The upper and lower skins of a drone's body meet edge to edge round the tail, with a seam of about 0.2 mm. Both are 0.8 mm ASA, too thin to be glued on their edges. Please design what backs that seam across the middle of the tail.

In plan the inside of the skins passes through these points, measured from the centreline and from the rearmost point: 0 and 0, 50 out and 23 forward, 100 out and 64 forward. The neighbouring pieces begin 105 mm to each side. The lower skin gets the piece first, and the upper one is then closed onto it from outside, where nobody can reach in. The load is air pressure and handling. We build twelve bodies a year.

A butt seam in thin sheet needs an overlap, and because the body is closed from outside, that overlap has to be in place beforehand. A strip 12 mm high gives each skin 6 mm to bond to. It is 210 mm long and ends where its neighbours start.

Its outer face copies the inside of both skins, including their slight bulge at the seam, so the glue line stays even and the strip lines up the two edges. A bent flat strip would touch only along its two rims, and stand off at the seam. The back is the line of its rims moved 1.5 mm forward, which keeps it light.

Printing in ASA gives the double curve without a tool, and it is the same plastic as the skins, so one adhesive suits both. It prints standing on its rim.

The part in CadQuery (millimetres):

```python
"""Tail strip, where it lies in the drone: x to the left from the centreline, y aft, z up from the wing's plane, in which the seam lies.

The rearmost point, from which the brief measures, is at y = 1626.
"""

import math
import cadquery as cq


def cos(degrees):
    return math.cos(math.radians(degrees))


def tan(degrees):
    return math.tan(math.radians(degrees))


ROOT_X = 450
LEAD_Y, LEAD_SWEEP = 445, 25
TRAIL_Y, TRAIL_SWEEP = 1412, 15
WING_DEPTH = 0.048  # half the thickness, as a share of the chord
WING_BLEND = 0.92
BODY_ROWS = [(0, 48, 1626, 196, 0), (50, 58, 1603, 191, 0.03), (100, 87, 1562, 177, 0.12), (145, 135, 1540, 156, 0.25),
             (180, 201, 1532, 134, 0.38), (210, 282, 1527, 113, 0.5), (238, 377, 1523, 93, 0.61), (265, 463, 1521, 76, 0.7),
             (295, 530, 1520, 63, 0.78), (335, 584, 1520, 53, 0.85), (390, 625, 1523, 46, 0.9)]
BODY_LEAN, BODY_FULLNESS = 0.05, 0.13
EDGE_LAP = 6
TAIL_SPLICE_X = 105
CAP_Y = 150
CELL_Y = 1240


def block(xs, ys, zs):
    size = (abs(xs[1] - xs[0]), abs(ys[1] - ys[0]), abs(zs[1] - zs[0]))
    return cq.Workplane("XY").box(*size, centered=False).translate((min(xs), min(ys), min(zs)))


def lead(x):
    return LEAD_Y + x * tan(LEAD_SWEEP)


def trail(x):
    return TRAIL_Y + x * tan(TRAIL_SWEEP)


def fullness(s, blend):
    """A section's depth at the share s of its chord: the body's oval, blended with a four-digit NACA section."""
    oval = 2 * math.sqrt(max(s * (1 - s), 0)) * (1 + (1 - blend) * (BODY_LEAN * (1 - 2 * s) + BODY_FULLNESS * (1 - 2 * s) ** 2))
    foil = 10 * (0.2969 * math.sqrt(max(s, 0)) - 0.126 * s - 0.3516 * s ** 2 + 0.2843 * s ** 3 - 0.1036 * s ** 4)
    return (1 - blend) * oval + blend * foil


def wing_row(x):
    return x, lead(x), trail(x), WING_DEPTH * (trail(x) - lead(x)), WING_BLEND


BODY = tuple(sorted({(side * x, *rest) for x, *rest in (*BODY_ROWS, wing_row(ROOT_X), wing_row(ROOT_X + 60)) for side in (1, -1)}))


def curves(rows):
    """The upper outline of each row."""
    shares = [(1 - cos(k * 9)) / 2 for k in range(21)]
    out = []
    for x, nose, tail, depth, blend in rows:
        points = [cq.Vector(x, nose + (tail - nose) * s, depth * fullness(s, blend) * (0 < s < 1)) for s in shares]
        ends = [cq.Vector(0, 0, points[1].z), cq.Vector(0, 0, -points[-2].z)]
        out.append(cq.Edge.makeSpline(points, tangents=ends, parameters=list(range(len(points))), scale=False))
    return out


def room(rows):
    """All that lies between the upper and the lower skin."""
    return cq.Solid.makeLoft([cq.Wire.assembleEdges([c, c.mirror("XY")]) for c in curves(rows)])


# The room inside, as far above and below the wing's plane as the edge strips reach.
seam_slice = cq.Workplane(obj=room(BODY)).intersect(
    block((-TAIL_SPLICE_X - 10, ROOT_X), (CAP_Y - 10, 2000), (-EDGE_LAP, EDGE_LAP))
)

xs = (-TAIL_SPLICE_X, TAIL_SPLICE_X)
ys = (CELL_Y, 2000)
inward = (0, -1.5)

rim = seam_slice.faces(">Z").val()
core = cq.Solid.extrudeLinear(rim.translate(cq.Vector(*inward, -20)), cq.Vector(0, 0, 40))
backing = seam_slice.intersect(block(xs, ys, (-20, 20))).cut(cq.Workplane(obj=core))

result = backing
```
